The slider carries 40 kg along a ball screw module, under falling chips. In mm; x (rearward), y from guide blocks' centre, heights from the base's underside.

- Four guide blocks, 32 wide: x ±23.5, y ±40, tops 27, M3 at 20×25. The y −40 pair aligns it.
- Nut: axis at 31, body 28×47, rear flange 48×10, 40 high; on 38 circle, from +y upwards, M5 at 0/±45/±135/180°, oil at 22.5°.
- Load: M6 at 72×124, 6 mm pins at y ±62, mass centre 50 above face.
- Cover: 110 wide, 61.5–74 high. Base walls: inside y ±59, top 48.5, floor 10. Its M6 mounting screws' heads, 10 across, stand to 13.6 at y ±25.
- End blocks: 639 apart; rear inward boss 44×34×14 around screw.
- Bumpers: 16×18, y ±40, at 38; 529 travel between contacts, 10 crush available, 3.5 kN a pair.
- Limit flag: y 56, height 40, M3 at x 7/27.
- Feeder stems, 5.4: x 0, y ±40. M6 grease nipples face +y.
- Side fixings: M5 in the −y face, x ±25, height 61.5.

1,000 a year.

The load sits above a fixed cover, while the nut and guides lie below it. One constant section joins them, so at 1,000 a year I saw the slider from a 6063-T6 aluminium extrusion, then mill and bore the fits. The deck passes 3.5 mm under the cover. Wings 10.5 mm thick rise beside it, 2 mm clear, to 78 mm, so the load clears it by 4 mm.

Length is 639 − 529 − 2 × 10 = 90 mm. The bumpers meet faces set back 8 mm, which leaves their 10 mm of crush before metal touches.

The nut's flange seat is sunk 30 mm: flange 10, screw heads 5 and boss 14 leave 1 mm. A milled keel edge aligns one pair of blocks; the other pair stands 0.5 mm clear of the keel, so the rails' spacing need not match the slider exactly.

Straight ducts run from three nipple holes in the +y wing to the nut and feeders. Two drilled mouths are tapped M4 for plugs.

CAD program (CadQuery, mm):

```python
"""Slider."""

import math
import cadquery as cq


class Holes:
    def __init__(self, at, way, d, depth, tapped=False, sink=None, run_out=3):  # run_out: pitches of core hole under a thread
        self.at, self.way, self.d, self.depth = at, way, d, depth
        self.tapped, self.sink, self.run_out = tapped, sink, run_out


UP, DOWN, BACK, FORTH, FAR, NEAR = (0, 0, 1), (0, 0, -1), (1, 0, 0), (-1, 0, 0), (0, 1, 0), (0, -1, 0)
SIDES = (-1, 1)
PITCH = {3: 0.5, 4: 0.7, 5: 0.8, 6: 1, 8: 1}


def pair(x, y, z):
    return [(x, -y, z), (x, y, z)]


def mirrored(half):
    return half + [(-y, *rest) for y, *rest in reversed(half)]


BASE_L = 639
WIDTH = 135
FLOOR = 10
HALF = WIDTH / 2
SEAT_Z = 11
RAIL_PLAY = 0.5
RAIL_Y = 40
BLOCK_W = 32
BLOCK_H = 16
BLOCK_GRID = (20, 25)
BLOCK_X = 23.5
KEEL_Y = RAIL_Y - BLOCK_W / 2
SLIDER_L, SLIDER_X, WING_Z, WING_T, WING_EDGE, DECK_Z, UNDER_Z = 90, 575, 78, 10.5, 0.5, 58, 50
LEG_Y = 56
LEG_Z = SEAT_Z + BLOCK_H
LEG_BACK = 8
KEEL_Z = FLOOR + 1.5
LOAD_GRID, SIDE_X, SIDE_Z = (72, 124), 25, 61.5
AXIS_Z = 31
NUT_D, NUT_L, FLANGE_D, FLANGE_T, FLANGE_FLATS, NUT_CIRCLE, NUT_SUNK = 28, 57, 48, 10, 40, 38, 30
NUT_ANGLES = (0, 45, 135, 180, 225, 315)
NUT_X = SLIDER_L / 2 - NUT_SUNK  # sunk so far that the slider passes over the rear block's boss
BRAKING = 10
BUMPER_L = 18
GIVE = BUMPER_L - LEG_BACK
TRAVEL = (GIVE + SLIDER_L / 2 - SLIDER_X, BASE_L - GIVE - SLIDER_L / 2 - SLIDER_X)
FRONT_LIMIT = 65
SENSOR_Z = 40
FLAG_L = 34
FLAG_PITCH = 20
FLAG_X = FRONT_LIMIT - (SLIDER_X + TRAVEL[0] + BRAKING) + FLAG_L / 2
GREASE_Z, DUCT_D, OIL_ANGLE, RING_SEAT, PLUG_Z = 55, 3.3, 22.5, (6, 1.15), 16.5  # ducts at the core size of their M4 plugs; the seat takes an O-ring 3 x 1.5
OIL_Y, OIL_Z = NUT_CIRCLE / 2 * math.cos(math.radians(OIL_ANGLE)), AXIS_Z + NUT_CIRCLE / 2 * math.sin(math.radians(OIL_ANGLE))
GREASE_LINES = [(-BLOCK_X, OIL_Y), (0, RAIL_Y), (BLOCK_X, -RAIL_Y)]  # x of the nipple, y at which its duct ends
MILL_R, LEAD_IN = 6.5, 0.5  # inside corners; chamfers at the mouths of fits
BLOCK_HOLES = Holes([p for a in SIDES for b in SIDES for c in SIDES for p in pair(a * BLOCK_X + b * BLOCK_GRID[0] / 2, RAIL_Y + c * BLOCK_GRID[1] / 2, DECK_Z)],
                    DOWN, 3.4, DECK_Z - LEG_Z, sink=(6, 4.4))
LOAD_TAPS = Holes([p for s in SIDES for p in pair(s * LOAD_GRID[0] / 2, LOAD_GRID[1] / 2, WING_Z)], DOWN, 6, 12, True)
LOAD_DOWELS = Holes(pair(0, LOAD_GRID[1] / 2, WING_Z), DOWN, 6, 10)  # H7
SIDE_TAPS = Holes([(e * SIDE_X, -HALF, SIDE_Z) for e in SIDES], FAR, 5, 7.5, True, run_out=1.5)
NUT_SEAT = Holes([(NUT_X, 0, AXIS_Z)], FORTH, NUT_D, NUT_L - FLANGE_T + 1)  # nut housing 16, H7
NUT_EXIT = Holes([(-SLIDER_L / 2, 0, AXIS_Z)], BACK, NUT_D + 1, SLIDER_L - NUT_SUNK - NUT_SEAT.depth)  # clearance; the 26 mm bearing on the screw's front end passes through at assembly
NUT_TAPS = Holes([(NUT_X, NUT_CIRCLE / 2 * math.cos(math.radians(a)), AXIS_Z + NUT_CIRCLE / 2 * math.sin(math.radians(a))) for a in NUT_ANGLES], FORTH, 5, 12, True)
NIPPLE_TAPS = Holes([(x, HALF, GREASE_Z) for x, _ in GREASE_LINES], NEAR, 6, 7.5, True, run_out=1.5)  # DIN 71412
CROSS_DUCTS = [Holes([(x, HALF, GREASE_Z)], NEAR, DUCT_D, HALF - y + DUCT_D) for x, y in GREASE_LINES]
NEAR_DUCT = Holes([(SLIDER_L / 2, -RAIL_Y, GREASE_Z)], FORTH, DUCT_D, SLIDER_L / 2 + 1)
RAIL_RISERS = Holes(pair(0, RAIL_Y, LEG_Z), UP, DUCT_D, GREASE_Z - LEG_Z + 0.5, sink=(5, 5))
NUT_RISER = Holes([(-BLOCK_X, OIL_Y, PLUG_Z)], UP, DUCT_D, GREASE_Z - PLUG_Z + 0.5)
NUT_DUCT = Holes([(NUT_X, OIL_Y, OIL_Z)], FORTH, DUCT_D, NUT_X + BLOCK_X + DUCT_D, sink=RING_SEAT)
PLUG_SPOT = Holes([(-BLOCK_X, OIL_Y, KEEL_Z)], UP, 6, PLUG_Z - KEEL_Z)
PLUG_TAPS = [Holes(duct.at, duct.way, 4, 6.5, True) for duct in (NEAR_DUCT, NUT_RISER)]
FLAG_TAPS = Holes([(FLAG_X + s * FLAG_PITCH / 2, LEG_Y, SENSOR_Z) for s in SIDES], NEAR, 3, 9, True)


def rectangle(width, low, high, radius=0):
    return mirrored([(width / 2, low, radius), (width / 2, high, radius)])


def slider_section():
    return mirrored([(15, KEEL_Z, 1), (KEEL_Y - RAIL_PLAY, 18.5), (KEEL_Y, 18.5), (KEEL_Y, LEG_Z), (LEG_Y, LEG_Z), (LEG_Y, UNDER_Z - 3), (LEG_Y + 3, UNDER_Z),
                     (HALF - 1.5, UNDER_Z), (HALF, UNDER_Z + 1.5), (HALF, WING_Z - WING_EDGE), (HALF - WING_EDGE, WING_Z), (HALF - WING_T, WING_Z), (HALF - WING_T, DECK_Z, 0.8)])


FLANGE_ROOM = rectangle(FLANGE_D + 1, 0, AXIS_Z + FLANGE_FLATS / 2 + 0.5, 10)
LEG_STEPS = [[(s * KEEL_Y, FLOOR), (s * HALF, FLOOR), (s * HALF, UNDER_Z - 0.5), (s * KEEL_Y, UNDER_Z - 0.5, MILL_R)] for s in SIDES]


def prism(corners, start, end):
    """An outline extruded along x, its corners rounded where they have a radius."""
    body = cq.Workplane("YZ", origin=(start, 0, 0)).polyline([c[:2] for c in corners]).close().extrude(end - start)
    for y, z, *radius in corners:
        if any(radius):
            body = body.edges(cq.selectors.NearestToPointSelector(((start + end) / 2, y, z))).fillet(radius[0])
    return body


def drill(body, *patterns, lead_in=0):
    for holes in patterns:
        bores = [(holes.d, holes.depth)]
        if holes.tapped:
            bores.append((holes.d - PITCH[holes.d], holes.depth + holes.run_out * PITCH[holes.d]))
        if holes.sink:
            bores.append(holes.sink)
        for p in holes.at:
            mouth, way = cq.Vector(*p), cq.Vector(*holes.way)
            for d, depth in bores:
                body = body.cut(cq.Solid.makeCylinder(d / 2, depth, mouth, way))
            if lead_in:
                body = body.cut(cq.Solid.makeCone(holes.d / 2 + lead_in, holes.d / 2 - lead_in, 2 * lead_in, mouth, way))
    return body


slider = prism(slider_section(), -SLIDER_L / 2, SLIDER_L / 2)
# the near blocks lie against the keel, the far ones clear of it
slider = slider.cut(cq.Workplane("XY", origin=(0, KEEL_Y, 0)).box(SLIDER_L, 2 * RAIL_PLAY, LEG_Z, centered=(True, True, False)))
slider = slider.cut(prism(FLANGE_ROOM, NUT_X, SLIDER_L / 2))
for step in LEG_STEPS:  # the legs that stand on the guide blocks are set back under the wings, where the bumpers meet them
    for e in SIDES:
        slider = slider.cut(prism(step, e * SLIDER_L / 2, e * (SLIDER_L / 2 - LEG_BACK)))
slider = drill(slider, NUT_SEAT, LOAD_DOWELS, lead_in=LEAD_IN)
slider = drill(slider, NUT_EXIT, NUT_TAPS, BLOCK_HOLES, LOAD_TAPS, FLAG_TAPS, SIDE_TAPS)
slider = drill(slider, *CROSS_DUCTS, NEAR_DUCT, NUT_DUCT, RAIL_RISERS, NUT_RISER, PLUG_SPOT, NIPPLE_TAPS, *PLUG_TAPS)

result = slider
```
